Gear play lets a quadcopter's camera pod rattle in flight, and the picture shows it. We want a spring that pushes the pod steadily toward looking down, over its whole 90° from level.

Datum is the tilt axis, at the pod's middle. The spring works round the right trunnion, 3 mm in diameter, which ends 15.1 mm out and has a flat 0.6 mm ahead of the axis from 12.6 mm outward. The room runs from 12.3 to 15.4 mm out. On the fixed side, a rib of the frame offers an upright face 2.16 mm ahead of the axis, from 9.3 mm below it downward, and about 14.8 mm out.

The servo can give 6.7 mN m at the pod, so take no more than 3 at level, and keep at least 0.7 looking down. Quantity: 100,000 a year.

With only about 3 mm of width round a trunnion, a torsion spring of fine wire is the natural fit. It is coiled from 0.3 mm stainless spring wire and has, as fitted at level, a mean diameter of 4 mm to clear the trunnion. The 5.75 turns at 0.35 mm pitch take up 2.3 mm. The model shows this wound shape. The spring must be coiled with 140° less: 5.36 turns at 0.375 mm pitch, with a mean diameter of 4 x 5.75/5.36 = 4.29 mm. Coiled as drawn, it would give no torque at level.

Its rate is 190,000 x 0.3⁴/(64 x 4 x 5.75) = 1.05 mN m per radian. Wound up by 140° at level it gives about 2.6 mN m. With the camera down, 50° remain and it still gives 0.9, so the teeth never change flank. The stress at level is 32 x 2.6/(π x 0.3³), close to 1,000 MPa, which hard-drawn spring wire of this size stands.

The tang crosses the trunnion's flat and turns with the pod. The leg is straight and 11.5 mm long, so it reaches 2.2 mm past the top of the rib.

The model, in FreeCAD:

```python
"""Tilt spring, drawn wound up, as fitted with the camera level. Left-hand coils about z; the tang lies on the trunnion's flat, the leg on a rib of the frame.
The origin is on the tilt axis, 12.75 mm out from the pod's middle; z points outward, x down and y ahead"""

import FreeCAD as App
import Part
from FreeCAD import Vector
import math

SPRING_WIRE = 0.3
SPRING_R = 2
SPRING_COILS = 5.75
SPRING_PITCH = 0.35
SPRING_FLAT = 0.6
SPRING_TANG = 1.3
SPRING_LEG = 11.5

bend = SPRING_FLAT + SPRING_WIRE / 2

coils = Part.makeHelix(SPRING_PITCH, SPRING_COILS * SPRING_PITCH, SPRING_R, 0, True).Edges[0]
start = coils.valueAt(coils.FirstParameter)
start_dir = coils.tangentAt(coils.FirstParameter)
end = coils.valueAt(coils.LastParameter)
end_dir = coils.tangentAt(coils.LastParameter)

knee_centre = start - Vector(bend, 0, 0)
knee_middle = knee_centre + (Vector(1, 0, 0) - start_dir) * (bend / math.sqrt(2))
knee_end = knee_centre - start_dir * bend
knee = Part.Arc(knee_end, knee_middle, start).toShape()

tang_end = knee_end - Vector(SPRING_R - bend + SPRING_TANG, 0, 0)
tang = Part.LineSegment(tang_end, knee_end).toShape()
leg = Part.LineSegment(end, end + end_dir * SPRING_LEG).toShape()

path = Part.Wire([tang, knee, coils, leg])
profile = Part.Wire([Part.Circle(tang_end, Vector(1, 0, 0), SPRING_WIRE / 2).toShape()])
spring = path.makePipeShell([profile], True, False)

result = spring
Part.show(result)
```
